This part anchors one end of a toothed belt under the carriage of a linear axis. Datum: the line through two fixing screws, and the bay roof they come through; mm.

- Belt: AT5, 70 wide, back 1.5 thick, teeth down. It arrives along the roof from outside and pulls outward with up to 2,472 N, never inward. Its teeth may carry 35 N per cm of width.
- Room: 13.7 inward, 29.5 outward, 71 wide, and 24.9 down to the guide rails, which stand 61 apart. The roof itself is only 62 wide and ends 17 outward.
- Two M5 × 20 countersunk screws, 49 apart, come from 5.5 above the roof.
- Round each screw, a sleeve of 7.95 diameter and 8.3 length stands 2 into the roof and passes through the belt. It takes the pull and sets the belt's back to 1.3 thick.
- A 2 mm keeper plate goes on below, with M4 screws.
- Dry halls; 4,000 a year.

Laid straight, the 43 mm of room takes eight teeth, which would carry 2,472 / (8 × 7 cm) = 44 N/cm. So the belt is wrapped round a nose of 8.9 mm radius: five teeth on top, six round the nose and three underneath. Fourteen teeth carry about 25 N/cm, or 26 with the sleeve holes taken off. The roof doesn't back the outermost tooth, nor the last 4 mm of the other top teeth at either edge; if none of that carried, the rest would take 29 N/cm, still under 35.

The toothed outline is the same across the full width, so the clamp is extruded in 6061 and sawn to 70 mm. The gaps have the belt's own 25° flanks and are 1.5 deep, so the teeth bear on their flanks and not on their tips.

The sleeves sit 5 mm deep in 8 mm counterbores, which leaves the needed 3.3 mm standing out. The M5 threads below them only hold the clamp up.

Behind the belt's tail, a heel 1.3 high carries the keeper on two M4 threads. It sets the squeeze on the last three teeth. The M4 screws' heads hang 1.5 mm below the rails' tops, between the rails.

CAD program (CadQuery, mm):

```python
"""Belt clamp. The origin lies on the nose's axis; the belt pulls toward +x."""

import math
import cadquery as cq

SIDES = (-1, 1)
RAW_PLAY = 0.3  # room beside a sawn, extruded or moulded face
SMALL_LEAD = 0.3
TAP_DRILL = {4: 3.3, 5: 4.2, 6: 5, 8: 6.8}
RUN_OUT = 2.5
M4_DEPTH = 9.5
BELT_W = 70
BELT_PITCH = 5
BELT_BACK = 1.5
TOOTH_FLANK = 25
PULLEY_TEETH = 33
PULLEY_D = 51.3
GROOVE_W, GROOVE_H = 2.7, 1.25  # AT5 tooth gap at its floor
FEED = PULLEY_TEETH * BELT_PITCH
PITCH_R = FEED / math.tau
UNDER_CORDS = PITCH_R - PULLEY_D / 2
TOP_TEETH, NOSE_TEETH, TAIL_TEETH, CLAMP_X = 5, 6, 3, 100  # CLAMP_X: the nose's centre, from the carriage's middle
CLAMP_L, TAIL_L, WRAP_R = TOP_TEETH * BELT_PITCH, TAIL_TEETH * BELT_PITCH, NOSE_TEETH * BELT_PITCH / math.pi
CLAMP_R = WRAP_R - UNDER_CORDS
RAIL_Y = 40.5
BLOCK_HOLES = (36, 32)
ROW_Y = RAIL_Y - BLOCK_HOLES[1] / 2
SQUEEZE, CLAMP_GAP_H = 0.2, 1.5  # the belt's back is pressed thinner by that much, and the clamp's gaps have room for it
GRIP_H = BELT_BACK - SQUEEZE
CLAMP_SCREW_X = 103
SLEEVE_SEAT = 8
SLEEVE_SINK = 5
KEEPER_SCREW_X = 20
KEEPER_SCREW_Y = 20
CLAMP_HOLES = [(CLAMP_SCREW_X - CLAMP_X, s * ROW_Y) for s in SIDES]
KEEPER_SCREWS = [(KEEPER_SCREW_X, s * KEEPER_SCREW_Y) for s in SIDES]


def both_sides(half):
    """A closed outline from its right half."""
    return [*half, *[(-u, v) for u, v in reversed(half)]]


def on_loop(run, straight, radius):
    """The place on a two-wheel loop, counter-clockwise from the middle of its upper side: x, y, and the angle it has turned."""
    half, run = divmod(run + straight / 2, straight + math.pi * radius)
    angle, way = max(run - straight, 0) / radius, (-1) ** int(half)
    return way * (straight / 2 - min(run, straight) - radius * math.sin(angle)), way * radius * math.cos(angle), math.degrees(angle) + 180 * half


def tooth(width, height, flank):
    """A belt tooth or its gap: narrow at y = 0, widening upward."""
    return both_sides([(width / 2, 0), (width / 2 + height * math.tan(math.radians(flank)), height)])


def clamp_stations():
    """The belt's teeth on a clamp, about the nose's centre: along the top, round the nose, and out along the underside."""
    places = [on_loop((k + 0.5) * BELT_PITCH, 2 * CLAMP_L, WRAP_R) for k in range(TOP_TEETH + NOSE_TEETH + TAIL_TEETH)]
    return [(x + CLAMP_L, y, angle) for x, y, angle in places]


def clamp_body():
    """Gaps with the belt's own AT5 flanks; the heel behind the belt's tail carries the keeper."""
    floor = GROOVE_W - 2 * (CLAMP_GAP_H - GROOVE_H) * math.tan(math.radians(TOOTH_FLANK))
    heel_x = TAIL_L + RAW_PLAY
    body = (
        cq.Workplane("XZ")
        .moveTo(0, CLAMP_R)
        .threePointArc((-CLAMP_R, 0), (0, -CLAMP_R))
        .lineTo(heel_x, -CLAMP_R)
        .lineTo(heel_x, -CLAMP_R - GRIP_H)
        .lineTo(CLAMP_L, -CLAMP_R - GRIP_H)
        .lineTo(CLAMP_L, CLAMP_R)
        .close()
        .extrude(BELT_W / 2, both=True)
    )
    # each gap is cut from its floor out to the belt's cords
    depth = UNDER_CORDS + CLAMP_GAP_H
    gap = [(u, v - depth) for u, v in tooth(floor, depth, TOOTH_FLANK)]
    for x, y, angle in clamp_stations():
        body = body.cut(
            cq.Workplane("XZ", origin=(x, 0, y))
            .transformed(rotate=(0, 0, angle))
            .polyline(gap)
            .close()
            .extrude(BELT_W, both=True)
        )
    # the nose runs smoothly into the flats at x = 0; every other edge is a corner
    return body.edges("|Y").filter(lambda e: abs(e.Center().x) > 0.01).fillet(SMALL_LEAD)


top = cq.Workplane("XY", origin=(0, 0, CLAMP_R))
heel = cq.Workplane(cq.Plane(origin=(0, 0, -CLAMP_R - GRIP_H), xDir=(1, 0, 0), normal=(0, 0, -1)))

clamp = (
    clamp_body()
    .copyWorkplane(top)
    .pushPoints(CLAMP_HOLES)
    .cboreHole(5, SLEEVE_SEAT, SLEEVE_SINK)
)

# blind metric threads
clamp = (
    clamp.copyWorkplane(heel)
    .pushPoints(KEEPER_SCREWS)
    .hole(4, M4_DEPTH)
    .copyWorkplane(heel)
    .pushPoints(KEEPER_SCREWS)
    .hole(TAP_DRILL[4], M4_DEPTH + RUN_OUT)
)

result = clamp
```
